This part fills the space between a bearing and a fork cheek in the wrist pivot of a palletizing robot, and a shaft seal runs on it. Along the Ø40 pivot pin, from the forearm's middle plane, the bearing's inner ring ends at 51 mm, the 50 × 68 × 8 seal lies from 53 to 61, the forearm's face is at 62, and the aluminium cheek's milled pad, 72 mm across, begins at 65. An M20 nut clamps the whole stack solid. The forearm turns round the part through 140°, at up to 200°/s, in abrasive mineral dust. 300 a year.

Clamped between 51 and 65 mm, the part is 14 mm long, and both ends must be square. It is turned from quenched and tempered 42CrMo4 bar, which, unlike mild steel, can be hardened further. The bar's own 30 HRC or so is too soft for the seal: a track in abrasive dust needs 55, or the lip wears a groove in it and leaks. So before it is ground, the track is induction-hardened to at least 55 HRC, 1 mm deep in a wall of 4.9 mm.

The track is Ø50, ground, and runs from the bearing to 62.5 mm, so the lip never meets an edge. The bore is 40.1 mm and slides over the pin.

The last 2.5 mm widen to a Ø67 flange, which does two things. It more than triples the area that presses on the soft aluminium cheek, compared with a plain Ø50 end. It also shields the mouth of the seal's bore up to a narrow slit at the rim, which keeps coarse dust off the lip.

The part in CadQuery (millimetres):

```python
"""Wrist sleeve."""

import cadquery as cq

PLAY = 0.04
EAR_GAP = 130
BORE, OD, WIDTH, COLLAR, BACK = 40, 68, 19, 50, 32
CHEEK = EAR_GAP / 2
# the nut clamps collar, cone, spacer, cone, sleeve and one cheek solid; the spacer alone sets the preload
FACE = BACK + WIDTH
FLANGE = 2.5
EDGE = 0.5  # chamfer on every standing edge

flange = (
    cq.Workplane("XY", origin=(0, 0, CHEEK - FLANGE))
    .circle((OD - 1) / 2)
    .extrude(FLANGE)
    .edges("%CIRCLE")
    .chamfer(EDGE)
)

# the seal's track is induction-hardened to at least 55 HRC, 1 mm deep, and then ground
result = (
    cq.Workplane("XY", origin=(0, 0, FACE))
    .circle((COLLAR - PLAY) / 2)
    .extrude(CHEEK - FLANGE - FACE)
    .faces("<Z")
    .edges()
    .chamfer(EDGE)
    .union(flange)
    .faces(">Z")
    .workplane(origin=(0, 0, CHEEK))
    .hole(BORE + 0.1)
    .edges(cq.selectors.RadiusNthSelector(0))
    .chamfer(EDGE)
)
```
